- Locks a chest lid by sliding sideways through the eye of a keeper that hangs from the lid. 120 a year.
- Datum: the key's axis; x toward the keeper, y up.
- Guides: two fixed 6 mm posts at (−35, 26) and (25, 26).
- Drive: a key bit 4 mm thick that sweeps an 18 mm radius.
- Keeper: x 45 to 49, its eye from y 26.5 to 39.5. It comes down from above, so the unlocked bolt must stand clear.
- Detent: a tumbler that swings on the left post drops a 4 mm lug at (11, 34.5). It must hold both end positions, even if the bolt is pushed.
- Room: a 3.2 mm gap between sleeves and tumbler; case walls at x ±55.
- Load: a 200 N upward pull by the keeper.
- Greased, indoors.

The bolt is flat, so I laser-cut it from 3 mm mild steel with every working edge in one profile.

It slides 10 mm. Unlocked, its nose stops 3 mm short of the keeper; locked, it passes 3 mm beyond. The nose is 8 mm high, and 200 N acting 5 mm from its root gives 200 × 5 / 32 = 31 MPa.

Two slots, 6.3 mm high, ride on the posts. They allow the throw plus 0.8 mm at each end. The bit drives the bolt through a talon in the lower edge, about 21 mm wide. Its mouth is chamfered by 4 mm, so the bit still enters when the bolt rests off its mark.

Two notches, 10 mm apart, take the lug. They lean with the lug's arc about its pivot, so pushing the bolt does not lift the lug. The nose has 2 mm chamfers to lead it into the eye.

CAD program (CadQuery, mm):

```python
"""Bolt."""

from math import sqrt
import cadquery as cq

IRON = 3
BIT_R = 18
POSTS = [(-35, 26), (25, 26)]
POST_D = 6
BOLT_LOW = 5
BOLT_HIGH = 37
THROW = 10
NOSE = (42, 8)
BOLT_PLAY, TALON_FLARE = 0.8, 4  # the bolt may rest off its mark either way, and the bit still finds the talon
LUG = (11, 34.5)
STUMP_D = 4

(left, y), (right, _) = POSTS
talon = 2 * sqrt(BIT_R**2 - (BOLT_LOW + TALON_FLARE) ** 2) - THROW  # the bit leaves it after one throw
tilt = (LUG[1] - y) / (LUG[0] - left)  # the notches lean with the lug's arc, so a push on the bolt can't lift it
half, r = STUMP_D / 2 + BOLT_PLAY + 0.1, STUMP_D / 2

plate = cq.Workplane("XY", origin=(left - THROW - 7, BOLT_LOW, 0)).box(
    right - left + THROW + 14, BOLT_HIGH - BOLT_LOW, IRON, centered=False
)
nose = (
    cq.Workplane("XY", origin=(0, BOLT_HIGH - NOSE[1], 0))
    .box(*NOSE, IRON, centered=False)
    .edges("|Z and >X")
    .chamfer(2)
)
mouth = (
    cq.Workplane("XY", origin=(-THROW / 2, 0, 0))
    .polyline([
        (-talon / 2 - TALON_FLARE, BOLT_LOW),
        (talon / 2 + TALON_FLARE, BOLT_LOW),
        (talon / 2, BOLT_LOW + TALON_FLARE),
        (talon / 2, BIT_R + 2),
        (-talon / 2, BIT_R + 2),
        (-talon / 2, BOLT_LOW + TALON_FLARE),
    ])
    .close()
    .extrude(IRON)
    .edges("|Z and >Y")
    .fillet(1)
)
slots = (
    cq.Workplane("XY")
    .pushPoints([(x - THROW / 2, y) for x, y in POSTS])
    .slot2D(THROW + 2 * BOLT_PLAY - 0.3 + POST_D + 0.3, POST_D + 0.3)
    .extrude(IRON)
)
notch = (
    cq.Workplane("XY", origin=(*LUG, 0))
    .polyline([(u - tilt * v, v) for u, v in ((-half, -r), (half, -r), (half, 2 * r), (-half, 2 * r))])
    .close()
    .extrude(IRON)
)

result = (
    plate.union(nose)
    .cut(mouth)
    .cut(slots)
    .cut(notch)
    .cut(notch.translate((-THROW, 0, 0)))
)
```
